A drone's aluminium frame would shadow a radio antenna placed inside it. This part carries one small antenna beyond the edge of the frame's plates; a second one serves the other side.

Take x outward from the body's axis, y along the side, and z up from the frame's lower plate, in mm.

- Two frame plates lie 9 apart, and their edge is at x = 54. The upper one is 2 thick.
- Two M3 screws clamp the plates together at (48.5, ±20).
- The body's shell above the upper plate also reaches x = 54.
- Farther out, a bar of the frame's aluminium brace runs along y, from x = 75 to 85 and from 9 to 14 high.
- The ceramic antenna is 3 × 24 × 6. It sits with its 24 mm along y and its 3 mm along x, centred 11 high. Its 1.2 mm lead comes from inside, through a notch in the upper plate at y = 0.
- The part must let 2.4 GHz through and withstand handling.

400 a year.

PA12 lets radio through, and sintering makes the box and its ears in one piece without a tool.

The ears are 9 thick, the gap between the plates. The two M3 screws pass through them in 3.4 holes, so the ears serve as spacers as well, and the pod needs no fastener of its own. A bar joins them along the plate's edge.

The box is 9 × 28 × 13 and starts at x = 54.4, just clear of the shell. Its pocket is open toward the body and 1 longer and higher than the antenna, which is glued in from inside before the upper plate goes on. The outer wall is 1.5. The antenna then stands from 58.9 to 61.9, almost 5 outside the plates. It isn't clear of all metal: the brace's bar passes 13 farther out at the antenna's own height. That is about a tenth of the 125 wavelength, so the bar can detune the antenna and weaken its signal to that side. Its match and range must be measured in the complete frame before the pods are ordered. The box's outer edges are rounded to 1.5, since hands will catch on them.

CAD program (build123d, mm):

```python
"""Antenna pod. Here z counts from the ground; the upper face of the frame's lower plate, the brief's zero, is at 199."""

from build123d import *

M3_CLEAR = 3.4
BOSS_D = 9
ARM_T = 9
TOP_T = 2
ARM_TOP = 208
ARM_Z = ARM_TOP - ARM_T
DECK_Z = ARM_TOP + TOP_T
PLATE_X = 54
POD_SCREW_X, POD_SCREW_Y = 48.5, 20
WALL = 1.5
SPIGOT_PLAY = 0.4
POD, POD_Z, POD_BAR = (9, 28, 13), 203, 2
ANTENNA = (3, 24, 6)
UP = (Align.CENTER, Align.CENTER, Align.MIN)


def four(x, y):
    return [(x, -y), (x, y), (-x, y), (-x, -y)]


POD_SCREWS = four(POD_SCREW_X, POD_SCREW_Y)


def holes(points, diameter):
    with Locations(*points):
        Circle(diameter / 2, mode=Mode.SUBTRACT)


POD_X = PLATE_X + SPIGOT_PLAY
ANTENNA_AT = (POD_X + POD[0] - WALL - ANTENNA[0] / 2, 0, DECK_Z)

ear = POD_SCREW_Y + BOSS_D / 2
with BuildPart() as pod:
    with Locations((POD_X + POD[0] / 2, 0, POD_Z)):
        Box(*POD, align=UP)
    fillet(pod.edges().filter_by(lambda e: e.center().X > POD_X + 1), 1.5)
    with BuildSketch(Plane.XY.offset(ARM_Z)):
        with Locations((POD_X + 1 - (POD_BAR + 1) / 2, 0)):
            Rectangle(POD_BAR + 1, 2 * ear)
        for x, y in POD_SCREWS[:2]:
            with Locations((x, y)):
                Circle(BOSS_D / 2)
                Rectangle(POD_X - x, BOSS_D, align=(Align.MIN, Align.CENTER))
        holes(POD_SCREWS[:2], M3_CLEAR)
    extrude(amount=ARM_T)
    with Locations((ANTENNA_AT[0] + ANTENNA[0] / 2, 0, ANTENNA_AT[2])):
        Box(POD[0] + POD_BAR, ANTENNA[1] + 1, ANTENNA[2] + 1, align=(Align.MAX, Align.CENTER, Align.CENTER), mode=Mode.SUBTRACT)

result = pod.part
```
